A patrol robot's power electronics ride on a flat steel cover that slides like a drawer into a welded tub of 2 mm steel sheet, and this part carries one side of that 8 kg drawer, also while it is being drawn out. Measured from the tub's middle and the ground, the tub's inner walls stand at ±108 mm and its mouths at ±275 mm along the slide; the cover's underside lies 308 mm up and is 210 mm wide, with M5 nuts 92 mm to each side and 240 mm to each end, to be screwed from below. The battery underneath reaches 295 mm up and 100 mm to each side, the weldment may be 2 mm out, road splash can get in, and 300 are needed a year.

The part needs a long, flat sliding face and a firm hold on a thin wall. A 25 × 25 × 3 mm steel angle gives both: one leg is welded down the wall, in the 8 mm gap beside the battery, and the other carries the cover. S235 welds readily to the tub and is painted with it.

The worst moment comes when the drawer is half out and all its weight rests on the ledges' ends. Half of 78 N on the leg's edge, spread over 30 mm, gives 39 × 22 / 45 mm³ = 19 MPa.

The bar is sawn to 530 mm, so it ends 10 mm inside each mouth. Its two 5.5 mm holes lie 16 mm from the wall and 480 mm apart. They are drilled after welding, through a jig with the cover's pattern. Drilled before, they could miss the nuts by the weldment's 2 mm.

The part in CadQuery (millimetres):

```python
"""Cover ledge. Welded along the tub's wall. Its holes are drilled after welding, so that they meet the cover's nuts.

It is drawn on end: x runs from the tub's wall inward, y down from the cover's underside, and z along the slide from one end of the bar.
"""

import cadquery as cq

SIDES = (1, -1)
CLEAR = {3: 3.4, 4: 4.5, 5: 5.5, 6: 6.6, 8: 9, 10: 10.2, 12: 13}
TUBE = 30
POST_X = 125
TUB_HALF = POST_X - TUBE / 2
TUB_T = 2
COVER_SCREW_X = 92
COVER_SCREW_Y = 240
LEDGE = 25
LEDGE_T = 3
LEDGE_L = 530

TUB_INSIDE = TUB_HALF - TUB_T


def angle_bar(leg, t, length):
    return (
        cq.Workplane("XY")
        .polyline([(0, 0), (leg, 0), (leg, t), (t, t), (t, leg), (0, leg)])
        .close()
        .extrude(length)
    )


ledge = (
    angle_bar(LEDGE, LEDGE_T, LEDGE_L)
    .copyWorkplane(cq.Workplane("XZ"))
    .pushPoints([(TUB_INSIDE - COVER_SCREW_X, LEDGE_L / 2 + s * COVER_SCREW_Y) for s in SIDES])
    .hole(CLEAR[5], LEDGE_T)
)

result = ledge
```
